This housing holds the lower end of a lifting screw above its gearmotor.

Datum: the screw's axis, z = 0 on the steel shelf.
- Shelf: four M6 threads on a 90 mm circle. The motor's four screw heads, 8.5 mm wide and 5 mm high, stand on a 52 mm circle.
- Coupling: 30 mm in diameter, from z = 6 to 38. Its upper clamp screw, at z = 33, is tightened from the side after assembly.
- Screw: a 15 mm journal below a shoulder at z = 80. Two sealed angular-contact bearings, 15 × 35 × 11, run back to back with a 5 mm spacer between their inner rings. A lock nut 5 mm high closes the stack from below.
- A rubber stop ring, 50 mm outside, 26 mm inside and 8 mm thick, lies on top.

Thrust is 2 kN downward. At the stop the nut presses on the rubber ring and pulls the screw up with 4 kN. Dry, indoors. One per machine: 250 a year.

Everything here lies on one axis, so I turn the housing from 6061 bar and bore it from both ends.

The two bearing seats are bored 0.02 mm under 35 mm, for a light press. A 5 mm web between them matches the spacer and takes the thrust from the upper bearing, and at the stop from the lower one. At 4 kN it shears at 4000 / (π × 35 × 5) = 7 MPa.

Below the seats the bore opens to 64 mm. It must clear the motor's screw heads, which reach out to 60.5 mm, and it lets the lower bearing and lock nut in from beneath. The body round it is 76 mm. It tapers to a 50 mm neck, which leaves 7.5 mm of wall round the bearings. Its top face, 36 to 48 mm across, seats only the outer part of the rubber ring; the inner part lies over the upper bearing, and on its own it would press on the seal at the stop. So I ask the ring's designer for a ring 7 mm thick, with a 1 mm washer of S235 steel under it, 50 mm outside and 26 mm inside. Together they are 8 mm high, so the stop stays where it is and this face stays at z = 80. At 4 kN the ring presses on the washer with 4000 / (π / 4 × (50² − 26²)) = 2.8 MPa. Even if the washer rests on this face alone, its 5 mm overhang bends at 3 × 2.8 × 5² / 1² = 210 MPa, below the steel's yield of 235, and it keeps the rubber off the seal.

An 8 mm flange, 104 mm across, takes the four screws. One 16 mm hole at z = 33 admits the key for the coupling.

CAD program (build123d, mm):

```python
"""Lift housing."""

import math
from build123d import *

PRESS = 0.02
LIFT_BEARING = (15, 35, 11)
BELL_FLANGE_D, BELL_PCD, BELL_D, BELL_BORE, BELL_NECK_D, BELL_H, BELL_STEP, BELL_WEB = 104, 90, 76, 64, 50, 80, 53, 5
DOWN = (Align.CENTER, Align.CENTER, Align.MAX)
CLEAR = {3: 3.4, 4: 4.5, 5: 5.5, 6: 6.6, 8: 9, 10: 11, 12: 13.5}


def sin(angle):
    return math.sin(math.radians(angle))


def cos(angle):
    return math.cos(math.radians(angle))


def at(origin, z=(0, 0, 1), x=None):
    """A place whose z axis points along z."""
    return Location(Plane(origin, x_dir=x, z_dir=z))


def circle(pcd, count, start=0):
    return [(pcd / 2 * cos(start + 360 * k / count), pcd / 2 * sin(start + 360 * k / count)) for k in range(count)]


def bore(d, depth):
    """A hole down from each current location."""
    Cylinder(d / 2, depth, align=DOWN, mode=Mode.SUBTRACT)


def half_section(*points):
    """The section of a round piece, from (radius, z) corners."""
    with BuildSketch(Plane.XZ) as section:
        with BuildLine():
            Polyline(*points, close=True)
        make_face()
    return section.sketch


BELL_SCREWS = circle(BELL_PCD, 4, 45)


def bell_outside():
    return [(BELL_FLANGE_D / 2, 0), (BELL_FLANGE_D / 2, 8), (BELL_D / 2, 8), (BELL_D / 2, BELL_STEP), (BELL_NECK_D / 2, BELL_STEP + 8),
            (BELL_NECK_D / 2, BELL_H - 1), (BELL_NECK_D / 2 - 1, BELL_H)]


def bell_inside():
    """From the flange up: the room for the coupling, then two bearing seats with a web between them."""
    seat, web, upper = (LIFT_BEARING[1] - PRESS) / 2, LIFT_BEARING[1] / 2 - 3, BELL_H - LIFT_BEARING[2]
    roof = upper - BELL_WEB - LIFT_BEARING[2] - 5
    return [(BELL_BORE / 2, 0), (BELL_BORE / 2, roof), (seat + 0.5, roof), (seat, roof + 0.5), (seat, upper - BELL_WEB), (web, upper - BELL_WEB), (web, upper),
            (seat, upper), (seat, BELL_H - 0.5), (seat + 0.5, BELL_H)]


BELL_WINDOW_D, BELL_WINDOW_Z = 16, 33

with BuildPart() as bell:
    revolve(half_section(*bell_outside(), *bell_inside()[::-1]), Axis.Z)
    with Locations(*[(x, y, 8) for x, y in BELL_SCREWS]):
        bore(CLEAR[6], 8)
    with Locations(at((-BELL_D / 2, 0, BELL_WINDOW_Z), (-1, 0, 0))):  # for the key of the coupling's upper clamp
        bore(BELL_WINDOW_D, 12)

result = bell.part
```
